Inside the end of a rover's beam we need something that spreads the wheel bracket's screw load and stops the thin tube from losing its shape. The beam is aluminium tube, 60 high, 40 wide and 2 thick; its bore, 56 × 36, may be 0.7 off either way.

The datum is the steering axis, on the inner face of the wall that carries the bracket; x runs toward the open end, at 53. Four M5 × 16 screws go through at x ±30, 20 above and below the middle, and must reach 8 into the bracket. Two 5 mm dowels stand 3.5 into the tube at x ±30, mid-height. They come with the bracket, once the insert is in the tube, and a lifting nut that hangs 10 into the bore from the top wall at x = 0 is set later still.

Three cables, up to 8 thick, run through, and a clip at x = 42, 7.5 above the middle, needs an M5 thread. A 26 mm cable hole in the bracket's wall lies at x = −82; its grommet, fitted after the caulking, ends at x = −67. The opposite wall has a 9 mm hole in line with each screw and a 38 mm hand hole at x = 0.

A bump twists the tube with 290 N m and pulls 2.6 kN on a screw. There are left and right-hand ends. Sand gets in. Quantity: 8 a year.

A tight plug can't be relied on when the bore varies by 0.7, so the insert is made 1 mm smaller, 55 × 35. It slides in dry, is placed by dowels and screws, and only then is its frame caulked to the tube with structural polyurethane.

It is milled from 6061-T6 and black anodised. A 6 mm plate lies under the screws: 16 − 6 − 2 leaves the 8 that the bracket needs.

At the inner end, where the twist passes into the plain tube, stands a closed frame, 14 thick. Its window, 42 × 23, passes the cables, and a 1 mm chamfer gives the caulk a way in. The rest is open, so that drivers and fingers reach the screws.

One dowel has a 5.03 hole and the other a slot, 1 longer than wide, so the spacing can't bind. Two clip threads, above and below the middle, let one piece serve both hands.

The model, in FreeCAD:

```python
"""Bracket insert. Its back lies on z = 0, and x runs from the steering axis toward the beam's mouth."""

import FreeCAD as App
import Part
from FreeCAD import Vector

CLEAR = {3: 3.4, 4: 4.5, 5: 5.5, 6: 6.6}
DOWEL_PLAY, DOWEL_TRAVEL = 0.03, 1  # a dowel's second hole is reamed so much over size, or is a slot so much longer than wide
EDGE = 0.5  # lead-in chamfer
X, Y, Z = Vector(1, 0, 0), Vector(0, 1, 0), Vector(0, 0, 1)


def four(u, v):
    return [(a * u, b * v) for a in (-1, 1) for b in (-1, 1)]


def both(values):
    return sorted({s * v for v in values for s in (-1, 1)})


def drill(body, points, d, depth):
    """Holes up from z = 0."""
    return body.cut([Part.makeCylinder(d / 2, depth, Vector(x, y, 0)) for x, y in points])


def slot_solid(centre, along, across, travel, d, depth):
    """A slot of width d whose end arcs' centres lie travel apart."""
    a, b, r = along * (travel / 2), across * (d / 2), along * (d / 2)
    wire = Part.Wire([
        Part.LineSegment(centre - a - b, centre + a - b).toShape(),
        Part.Arc(centre + a - b, centre + a + r, centre + a + b).toShape(),
        Part.LineSegment(centre + a + b, centre - a + b).toShape(),
        Part.Arc(centre - a + b, centre - a - r, centre - a - b).toShape(),
    ])
    return Part.Face(wire).extrude(along.cross(across) * depth)


def dowel_slot(point, d, depth):
    """A slot along x: a dowel bears on its flanks and is free lengthwise."""
    return slot_solid(Vector(*point, 0), X, Y, DOWEL_TRAVEL, d + DOWEL_PLAY, depth)


BEAM_W = 40
BEAM_H = 60
BEAM_T = 2
BRACKET_HOLES = four(30, 20)  # along the beam, up from its middle
BRACKET_DOWELS = [(-30, 0), (30, 0)]
BRACKET_DOWEL_D = 5
BORE_W, BORE_H = BEAM_W - 2 * BEAM_T, BEAM_H - 2 * BEAM_T  # of raw tube: either may be 0.7 more or less
INSERT_PLAY, FRAME_R, FRAME_EDGE, FRAME_WINDOW_W = 1, 2, 1, 23
FRAME_W = BORE_W - INSERT_PLAY
BRACKET_INSERT_ENDS, BRACKET_INSERT_T, BRACKET_FRAME_T, BRACKET_WINDOW_H, BRACKET_WINDOW_AT = (-56, 49), 6, 14, 42, 18.5
BRACKET_INSERT_H = BORE_H - INSERT_PLAY
CLIP_HOLES = [(42, v) for v in both([7.5])]  # the upper one takes the cable clip


def lead_in(at, d):
    """The chamfer of a hole in a face that lies on z = 0 and looks down."""
    return Part.makeCone(d / 2 + EDGE, d / 2, EDGE, Vector(*at, 0))


(start, end), (hole, slot) = BRACKET_INSERT_ENDS, BRACKET_DOWELS
body = Part.makeBox(end - start, BRACKET_INSERT_H, FRAME_W, Vector(start, -BRACKET_INSERT_H / 2, 0))
body = body.makeFillet(FRAME_R, [e for e in body.Edges if abs(e.CenterOfMass.x - (start + end) / 2) < 0.001 and e.Length > end - start - 0.001])
body = body.makeChamfer(FRAME_EDGE, [e for e in body.Edges if abs(e.CenterOfMass.x - start) < 0.001])
body = body.cut(slot_solid(Vector(start, 0, BRACKET_WINDOW_AT), Y, Z, BRACKET_WINDOW_H - FRAME_WINDOW_W, FRAME_WINDOW_W, BRACKET_FRAME_T))
body = body.cut(Part.makeBox(end - start, BEAM_H, BEAM_W, Vector(start + BRACKET_FRAME_T, -BEAM_H / 2, BRACKET_INSERT_T)))
for points, d in ((BRACKET_HOLES, CLEAR[5]), ([hole], BRACKET_DOWEL_D + DOWEL_PLAY), (CLIP_HOLES, 5)):
    body = drill(body, points, d, BRACKET_INSERT_T)
body = body.cut(lead_in(hole, BRACKET_DOWEL_D + DOWEL_PLAY))
body = body.cut(dowel_slot(slot, BRACKET_DOWEL_D, BRACKET_INSERT_T))

result = body.removeSplitter()
Part.show(result)
```
